- One part at a drone's tail for two antennas and the strain relief of the battery leads.
- Datum: upper face of the floor plate, midway between two hexagon standoffs, 7 mm across flats, at x = ±42; y forward. The roof plate lies 57 mm up.
- Under the roof plate each standoff carries an O-ring, 1.2 mm high when compressed.
- Control antenna: a crosswise dipole with a 30 x 8 x 6 mm middle, clear behind the standoffs.
- Video antenna: SMA jack, 6.35 mm thread, pointing aft and upward.
- Leads: two of 8.5 mm, side by side, passing forward over the middle about 40 mm up. They must be tied down here.
- Load: 100 N on the leads, level, 46° from straight aft.
- A transmitter 14 mm high lies ahead of y = 11 on the floor.
- Outdoors; 1,000 a year.

Two sleeves slip over the standoffs and fill the height between the plates less the O-rings, 55.8 mm, so the part needs no screws. Hexagon bores keep the standoffs from turning.

It is moulded in glass-filled nylon and parted at one flat level, 38 mm up, except at the ear for the video antenna. From there the sleeves taper both ways. A cross rib, 4 mm wide and 10 deep, joins them, and two slanting ribs run back to a bar 36 mm behind, which carries the dipole. An ear 3 mm thick slopes down from the bar. Its 6.5 mm hole points the video antenna 35° above level. The ear's outer face looks upward, so the parting follows it down; the hole lies 55° off the draw and is drilled after moulding.

The saddle reaches 12 mm forward. It is 17 mm wide, as wide as both leads, and a broader lip at its front keeps a cable tie from slipping off. If the cross rib alone took the aft part of the pull, 69 N over 84 mm, it would see about 60 MPa. The slanting ribs help, and a pull test should confirm it.

The model, in build123d:

```python
"""Tail mount. Its two sleeves slip over the rear standoffs; its origin lies between them, on its flat top. A bar carries the dipole, an ear the SMA jack, a saddle the main leads."""

import math
from build123d import *

BELLY_Z = 111
BOTTOM_T = 3
CLAMP_T = 2
ARM_W = 20
BAY_H = 35  # electronics bay
ARM_Z = BELLY_Z + BOTTOM_T
MOTOR_Z = ARM_Z + ARM_W
DECK_Z = MOTOR_Z + CLAMP_T
TOP_Z = DECK_Z + BAY_H
BODY_HALF = 49
TAIL_POST = (42, -186)
POST_FLATS = 7
MOUNT_WALL, MOUNT_PLAY = 3, 0.3
ORING_FITTED = 1.2
MOUNT_H = TOP_Z - ARM_Z - ORING_FITTED  # an O-ring under the top plate holds each sleeve down
BAR_Y, BAR_HALF, BAR_W, BAR_Z, BAR_H = -222, 24, 8, 148, 4
TAIL_Z = BAR_Z + BAR_H  # the flat top of the tail mount
TAIL_RIB, TAIL_STRUT, TAIL_DRAFT, POST_DRAFT = (4, 10), (30, 17), 1, 0.7  # width and depth of its ribs; x of a strut at the posts and at the bar
SMA_EAR = (14, 18)
SMA_DROP = 11
SMA_RISE = 35
SMA_HOLE = 6.5
MAIN_D = 8.5
SADDLE_L = 12
HANGING = (Align.CENTER, Align.CENTER, Align.MAX)


def both_sides(points):
    return [(side * x, y) for x, y in points for side in (-1, 1)]


def slope(angle):
    return math.tan(math.radians(angle))


SMA_EDGE = Pos(0, BAR_Y - BAR_W / 2, TAIL_Z) * Rot(90 - SMA_RISE, 0, 0)  # the ear slopes down from the bar's rear edge
SMA_PLANE = Plane(SMA_EDGE * Pos(0, -SMA_DROP))
TAIL = Pos(0, TAIL_POST[1], TAIL_Z)

post_x, bar, (rib_w, rib_h) = TAIL_POST[0], BAR_Y - TAIL_POST[1], TAIL_RIB
with BuildPart() as mount:
    with BuildSketch() as ribs:
        Rectangle(2 * post_x, rib_w)
        for side in (-1, 1):
            SlotCenterPoint((side * sum(TAIL_STRUT) / 2, bar / 2), (side * TAIL_STRUT[1], bar), rib_w - 0.4)
    extrude(amount=-rib_h, taper=TAIL_DRAFT)
    with BuildSketch():
        with Locations((0, bar)):
            RectangleRounded(2 * BAR_HALF, BAR_W, 2)
    extrude(amount=-BAR_H, taper=TAIL_DRAFT)
    with BuildSketch():
        Rectangle(2 * MAIN_D, SADDLE_L, align=(Align.CENTER, Align.MIN))
        with Locations((0, SADDLE_L)):
            Rectangle(2 * MAIN_D + 4, 3, align=(Align.CENTER, Align.MAX))
    extrude(amount=-MOUNT_WALL, taper=TAIL_DRAFT)
    with BuildSketch(Plane(TAIL.inverse() * SMA_EDGE)) as ear:
        Rectangle(*SMA_EAR, align=(Align.CENTER, Align.MAX))
        fillet(ear.vertices().group_by(Axis.Y)[0], 4)
    extrude(amount=-MOUNT_WALL, taper=2 * TAIL_DRAFT)
    with Locations(TAIL.inverse() * SMA_PLANE.location):
        Cylinder(SMA_HOLE / 2, MOUNT_WALL, align=HANGING, mode=Mode.SUBTRACT)
    for height in (ARM_Z + MOUNT_H - TAIL_Z, ARM_Z - TAIL_Z):
        with BuildSketch():
            with Locations(*both_sides([(post_x, 0)])):
                Circle(BODY_HALF - post_x)
        extrude(amount=height, taper=POST_DRAFT)
        for x in (-post_x, post_x):  # hexagon bores keep the standoffs from turning
            for z in (0, height):
                with BuildSketch(Plane.XY.offset(z)):
                    with Locations((x, 0)):
                        RegularPolygon((POST_FLATS + MOUNT_PLAY) / 2 + abs(z) * slope(POST_DRAFT), 6, major_radius=False)
            loft(mode=Mode.SUBTRACT)

result = mount.part
```
